The liquid level in a waste vial sets the pressure at a capillary's outlet, so the vial's height must be adjustable and then stay fixed. The part holds the vial beside a fixed stage.

Datum: the stage's left face, its top, and the plate behind it.
- Vial: glass, 22 across, 40 high, lifted out by hand. Its rim must be settable from 1 below to 14 above the stage's top.
- The stage has an upright channel, open to the left: 32 to 50 in front of the plate, 17 deep, inner corners of 5.5 radius. A deck lies on the stage's top and covers the channel, so nothing in it may rise above that top.
- The channel's front wall is 6 thick. Its slot, 10 in from the left face, lets an M4 screw travel from 22 to 7 below the top.
- A millimetre scale is engraved on the stage's front, 56 from the plate, at its left edge, from 17 to 2 below the top.
- A sheet-metal rim stands 28 to the left of the stage.
- Load: the full vial, under 1 N, and a wipe with ethanol.

Make 200 a year.

The rim leaves 28 mm beside the stage, and the vial takes 22 of it. The body reaches 27 mm out, so the 22.5 mm pocket keeps about 2 mm of wall at its inner and outer sides. That is enough for a load under 1 N, in 6061 milled from a block and anodised black.

The pocket is 26 deep over a 4 mm floor. It holds the vial upright and leaves 14 mm of glass to grip. A 0.5 mm lead-in helps the vial in.

A tongue 17.8 wide fills the channel with 0.2 mm of play. It has an M4 thread in its front flank, so the screw pulls that flank against the channel's front wall. The height is then held by friction, and half a turn frees it. The tongue's end corners are rounded to 6 mm to clear the channel's 5.5. An engraved line on the front reads against the stage's scale.

CAD program (CadQuery, mm):

```python
"""Vial holder. x runs forwards from the plate, y to the right from 70 inside the stage's left face, z up from the stage's top; the tongue slides in the stage's channel."""

import cadquery as cq

PITCH = {2.5: 0.45, 3: 0.5, 4: 0.7, 5: 0.8, 6: 1}
DEEP = {3: 7, 4: 9.5}
STAGE_H = 40
STAGE_FRONT = 56
STAGE_LEFT = -70
CHANNEL_W = 18
CHANNEL_Y = -53
CLAMP_Y = -60
CLAMP_Z = -17
LEAD_IN = 0.5  # at the pocket's mouth
POINTER_Z, TICK_L, TICK_DEEP = -12, 4, 0.2
VIAL_AT = (41, -83.6)
VIAL_HOLE = 22.5
VIAL_SEAT = 26
HOLDER_H, HOLDER_LEFT, HOLDER_RIGHT, TONGUE_R, TONGUE_PLAY = 30, -97, STAGE_LEFT - 0.3, 6, 0.2


def tapped(plane, point, d, depth=None):
    """Blind threads, drilled two pitches deeper."""
    depth = depth or DEEP[d]
    start = cq.Workplane(plane, origin=point)
    thread = start.circle(d / 2).extrude(-depth)
    drill = start.circle((d - PITCH[d]) / 2).extrude(-(depth + 2 * PITCH[d]))
    return thread.union(drill)


x, y = VIAL_AT
left, right, half, top = HOLDER_LEFT, HOLDER_RIGHT, CHANNEL_W / 2, HOLDER_H - STAGE_H
back, end = x - half + TONGUE_PLAY, CHANNEL_Y - TONGUE_PLAY

tongue = (
    cq.Workplane("XY", origin=(back, right, -STAGE_H))
    .box(x + half - back, end - right, HOLDER_H, centered=False)
    .edges("|Z and >Y")
    .fillet(TONGUE_R)
)

# 90 degree groove
tick = (
    cq.Workplane("XZ", origin=(STAGE_FRONT, STAGE_LEFT - TICK_L, POINTER_Z))
    .polyline([(0, -TICK_DEEP), (-TICK_DEEP, 0), (0, TICK_DEEP)])
    .close()
    .extrude(-TICK_L)
)

holder = (
    cq.Workplane("XY", origin=(x, left, -STAGE_H))
    .box(2 * (STAGE_FRONT - x), right - left, HOLDER_H, centered=(True, False, False))
    .edges("|Z and <Y")
    .chamfer(6)
    .union(tongue)
    .faces(">Z")
    .workplane(origin=(x, y, top))
    .cskHole(VIAL_HOLE, VIAL_HOLE + 2 * LEAD_IN, 90, depth=VIAL_SEAT)
    .cut(tick)
    .cut(tapped("YZ", (x + half, CLAMP_Y, CLAMP_Z), 4))
)

result = holder
```
